This part joins a field robot's wheel to its 15 mm axle. From its inner end, which rests on a 20 mm spacer ring, the axle reaches 41 mm and carries a 5 mm wide key from 2 to 38 mm that stands 2 mm proud; a washer and screw on the axle's end must clamp the part endwise, and the wheel, two webs 8 mm thick together with a 30.4 mm bore and six M4 screws on a 70 mm circle, has its middle plane at 28 mm. One wheel may have to take the full 20 N m peak torque and 450 N of load in mud and rain; eight are needed a year.

Torque comes in through a key and leaves through six screws, so I make a sleeve with a flange.

- **Sleeve:** 30 mm outside, 42 mm long. It stands 1 mm beyond the axle, so the end washer clamps the hub and not the axle. The bore is 15.03 mm.
- **Keyway:** broached right through, to 9.8 mm from the axis, which leaves 5.2 mm of wall. At 20 N m the key's flat 31 mm bears with 2,670 N over 62 mm²: 43 MPa, well within 6061-T6.
- **Flange:** 84 mm across and 8 mm thick, with its face at 24 mm, which puts the wheel's middle at 28. The sleeve goes on past it and centres the webs.
- **Screws:** six M4 threads in the flange; each carries 20 / (6 × 0.035) = 95 N.

It is turned and bored from bar, and anodised against the wet.

The model, in build123d:

```python
"""Wheel hub."""

import math
from build123d import *

LEAD_IN = 0.5
TRACK = 376
RIM_WEB = 4
RIM_PCD = 70
RIM_SCREWS = 6
HUB_Y, HUB_L, HUB_D, HUB_BORE, HUB_FLANGE_D, HUB_FLANGE_T = 160, 42, 30, 15.03, 84, 8
KEY = 5
KEYWAY_TO = 9.8
X, Y, Z = Vector(1, 0, 0), Vector(0, 1, 0), Vector(0, 0, 1)
AXES = {"X": X, "Y": Y, "Z": Z}
CUT = Mode.SUBTRACT


def circle_of(d, count, start=0, at=(0, 0)):
    turns = [math.radians(start + k * 360 / count) for k in range(count)]
    return [(at[0] + d / 2 * math.cos(a), at[1] + d / 2 * math.sin(a)) for a in turns]


def discs(d, points=((0, 0),)):
    with BuildSketch() as s:
        with Locations(*points):
            Circle(d / 2)
    return s.sketch


def rects(w, h, points=((0, 0),), r=0, turn=0):
    with BuildSketch() as s:
        with Locations(*points):
            RectangleRounded(w, h, r, turn) if r else Rectangle(w, h, turn)
    return s.sketch


def outline(points):
    """A polygon; a corner (u, v, radius) is rounded."""
    area = sum(a[0] * b[1] - a[1] * b[0] for a, b in zip(points, points[1:] + points[:1]))
    with BuildSketch() as s:
        Polygon(*[p[:2] for p in points][::1 if area > 0 else -1], align=None)
        for p in points:
            if len(p) > 2:
                fillet(s.vertices().sort_by_distance((p[0], p[1], 0))[0], p[2])
    return s.sketch


def pad(sketch, axis, a, b, mode=Mode.ADD):
    plane = {"X": Plane.YZ.offset(a), "Y": Plane.XZ.offset(-a), "Z": Plane.XY.offset(a)}[axis]
    extrude(plane * sketch, amount=abs(b - a), dir=AXES[axis] * math.copysign(1, b - a), mode=mode)


def block(x0, x1, y0, y1, z0, z1, mode=Mode.ADD):
    pad(rects(abs(x1 - x0), abs(y1 - y0), [((x0 + x1) / 2, (y0 + y1) / 2)]), "Z", z0, z1, mode)


def holes(d, points, axis, a, b):
    pad(discs(d, points), axis, a, b, CUT)


def turned(profile, mode=Mode.ADD):
    revolve(Plane.XZ * outline(profile), Axis.Z, mode=mode)


c, r, bore, seat = LEAD_IN, HUB_D / 2, HUB_BORE / 2, TRACK / 2 - RIM_WEB - HUB_Y
with BuildPart() as p:
    turned([(bore + c, 0), (r - c, 0), (r, c), (r, seat - HUB_FLANGE_T), (HUB_FLANGE_D / 2, seat - HUB_FLANGE_T), (HUB_FLANGE_D / 2, seat),
            (r, seat), (r, HUB_L - c), (r - c, HUB_L), (bore, HUB_L), (bore, c)])
    block(0, KEYWAY_TO, -KEY / 2, KEY / 2, 0, HUB_L, CUT)
    holes(4, circle_of(RIM_PCD, RIM_SCREWS, 30), "Z", seat - HUB_FLANGE_T, seat)

result = p.part
```
